A hydraulic cylinder balances the arm of a palletizing robot. Its rod leaves through the part wanted here, which guides it and keeps the oil in.

Take the cylinder head's end face as zero, outward positive. The head has a 62 mm bore, six M8 threads 18 mm deep on a 78 mm circle, and a face 96 mm wide. An oil gallery opens 31 mm inside and must stay free. The rod is 32 mm.

These bought seals must fit: guide strip 9.7 × 1.5, slipper seal 32 × 42.7 × 4.2, U-ring 32 × 40 × 6.3, wiper 32 × 40 × 5, and an O-ring of 3 mm cord toward the head. Outside, a rubber bellows with a 50 mm cuff is held by a 7 mm clip.

Pressure can reach 330 bar. The surroundings are wet and dusty. Yearly need: 1,000.

Everything that guides or seals the rod should share one axis, so spigot, bore and grooves are turned in one chucking. Ductile iron turns cleanly and is strong enough. The rod runs on the guide strip, with 0.2 mm clearance all round in the metal bore.

The spigot is 26 mm long and ends 5 mm short of the gallery. From the oil side come guide strip, slipper seal, U-ring and wiper. The O-ring sits outside the spigot in a groove 2.4 mm deep, which squeezes its cord by a fifth.

At 330 bar the oil pushes with 33 × π/4 × (62² − 32²) = 73 kN, or 12 kN on each M8 screw. The flange is 96 mm across and 16 mm thick, with the heads sunk 6 mm. Beyond it a 50 mm nose, 10 mm long, carries the bellows' cuff and houses the wiper. The wiper's lip reaches some 3 mm out of the 5 mm groove along the rod, where a 32.4 mm bore would leave it only 0.2 mm all round. So the last 3 mm of the bore, from this groove to the nose's end, are opened to 35 mm, which leaves 1.5 mm all round; a shoulder 2.5 mm high still holds the wiper.

CAD program (CadQuery, mm):

```python
"""Gland."""

import cadquery as cq

LEAD_IN = 1
FIT = 0.04
CLEARANCE = {3: 3.4, 4: 4.5, 5: 5.5, 6: 6.6, 8: 9, 10: 11, 12: 13.5, 16: 17.5, 24: 26}
COUNTERBORE = {5: 10, 6: 11, 8: 15, 10: 18, 12: 20, 16: 26}
GROOVE_DEPTH = 2.4
GROOVE_WIDTH = 4
HEAD_SIDE = 96
GLAND_SPIGOT, GLAND_FLANGE, GLAND_NOSE, GLAND_SCREWS = 26, 16, (50, 10), (6, 8, 78)
ROD_D = 32
GLAND_GROOVE, RUNNING_GAP = -16, 0.2
GLAND_SEALS = {"Rod guide ring": (35, 9.7, (-23,)), "Rod slipper seal": (42.7, 4.2, (-9,)), "Rod U-ring": (40, 6.3, (4,)), "Wiper": (40, 5, (18,))}
WIPER_MOUTH = 35  # room for the wiper's lip, which reaches out of its groove
HEAD_BORE = 62


def sleeve(inside, outside, z0, z1):
    return cq.Workplane("XY", origin=(0, 0, z0)).circle(outside / 2).circle(inside / 2).extrude(z1 - z0)


spigot, top, hole = HEAD_BORE / 2 - FIT / 2, GLAND_FLANGE + GLAND_NOSE[1], ROD_D / 2 + RUNNING_GAP
gland = (
    cq.Workplane("XZ")
    .polyline([(hole, -GLAND_SPIGOT), (spigot - LEAD_IN, -GLAND_SPIGOT), (spigot, LEAD_IN - GLAND_SPIGOT), (spigot, 0), (HEAD_SIDE / 2, 0),
               (HEAD_SIDE / 2, GLAND_FLANGE), (GLAND_NOSE[0] / 2, GLAND_FLANGE), (GLAND_NOSE[0] / 2, top), (hole, top)])
    .close()
    .revolve(360, (0, 0, 0), (0, 1, 0))
)
gland = gland.cut(sleeve(HEAD_BORE - 2 * GROOVE_DEPTH, HEAD_BORE, GLAND_GROOVE, GLAND_GROOVE + GROOVE_WIDTH))

for root, width, starts in GLAND_SEALS.values():
    for z in starts:
        gland = gland.cut(sleeve(ROD_D, root, z, z + width))

_, width, (start,) = GLAND_SEALS["Wiper"]
gland = gland.cut(sleeve(ROD_D, WIPER_MOUTH, start + width, top))

count, thread, circle = GLAND_SCREWS
gland = (
    gland.copyWorkplane(cq.Workplane("XY", origin=(0, 0, GLAND_FLANGE)))
    .polarArray(circle / 2, 180 / count, 360, count)
    .cboreHole(CLEARANCE[thread], COUNTERBORE[thread], 6)
)

result = gland
```
